On each side of a robot, a post closes the front corner of the body and stiffens the free edge of a 6 mm side plate. Datum: the plate's outer face (y), its front edge (x, rearward) and the rail surface (z).

- Fixing: three M6 threads in the plate at x 14, z 139, 211 and 283
- A side panel starts at x -3; its outer face lies at y 26, and the post should be flush with it
- Wheel axle at x 36, z 64: a 40 mm flange on the plate, and a belt that reaches forward to x 0
- The tyre's inner face lies at y 30
- A second wheel stands crosswise ahead of the plate: its tyre fills x -28 to -8, reaches out to y 4 and, when the wheel is lifted, up to z 145, but past the plate's face only up to z 103
- Room: z 10 to 415, but on the plate only to z 410, where a 6 mm beam begins
- Loads: knocks in handling
- 800 a year, half for each side of the robot

A square tube is stiff both ways and gives a clean corner, but needs something to screw it on by. An extrusion has both in one section: a 20 mm tube with 2.5 mm walls and a 4 mm fin that lies on the plate. At 0.4 m a post, 800 a year use about 320 m, enough to pay for a simple die. The metal is 6063-T6, anodised.

The tube's outer face lies at y 26, flush with the panel and 4 mm clear of the tyre. It ends 4 mm ahead of the plate's edge, so the belt passes behind it. Its inner face stands off at y 6, 2 mm clear of the crosswise wheel's tyre.

The fin would run into the axle's flange, and its front face at x -8 would graze the crosswise tyre, so it is milled away over the lowest 100 mm, up to z 112. The top is cut back by the same amount: turned end for end, the post then fits the other side. The remaining 198 mm of fin holds the three screw holes.

CAD program (CadQuery, mm):

```python
"""Front post. x runs from the robot's middle, with the plate's front edge at -222; z = 0 is the post's middle, 211 above the rails."""

import cadquery as cq

SIDES = (-1, 1)
CLEAR = {2.5: 2.9, 3: 3.4, 4: 4.5, 5: 5.5, 6: 6.6, 8: 9, 10: 10.5}
PLATE_T = 6
FLOOR_Z = 12
POST, POST_WALL, POST_FRONT, POST_TOP, POST_FIN, POST_FIN_T, POST_BARE = 20, 2.5, -246, 410, 30, 4, 100
POST_SCREWS = [(POST_FRONT + POST + 18, (FLOOR_Z + POST_TOP) / 2 + dz) for dz in (-72, 0, 72)]


def post_section():
    """A square tube with a fin that lies on the side plate; y = 0 is that plate's face."""
    front, rear, inner = POST_FRONT, POST_FRONT + POST, PLATE_T
    outer = inner + POST
    outside = [(front, inner + 1), (front + 1, inner), (rear - POST_FIN_T, inner), (rear - POST_FIN_T, 0), (rear + POST_FIN, 0), (rear + POST_FIN, POST_FIN_T),
               (rear, POST_FIN_T), (rear, outer), (front + 2, outer), (front, outer - 2)]
    inside = [(front + POST_WALL, inner + POST_WALL), (rear - POST_WALL, inner + POST_WALL), (rear - POST_WALL, outer - POST_WALL), (front + POST_WALL, outer - POST_WALL)]
    return outside, inside


POST_L, POST_MID = POST_TOP - FLOOR_Z, (POST_TOP + FLOOR_Z) / 2

outside, inside = post_section()
post = (
    cq.Workplane("XY")
    .polyline(outside).close()
    .polyline(inside).close()
    .extrude(POST_L / 2, both=True)
)

# the fin is cut back from the wheels
for s in SIDES:
    post = post.cut(
        cq.Workplane("XY")
        .box(4 * POST, PLATE_T, POST_BARE)
        .translate((POST_FRONT + POST, PLATE_T / 2, s * (POST_L - POST_BARE) / 2))
    )

screws = (
    cq.Workplane("XZ")
    .pushPoints([(x, z - POST_MID) for x, z in POST_SCREWS])
    .circle(CLEAR[6] / 2)
    .extrude(-POST_FIN_T)
)

result = post.cut(screws)
```
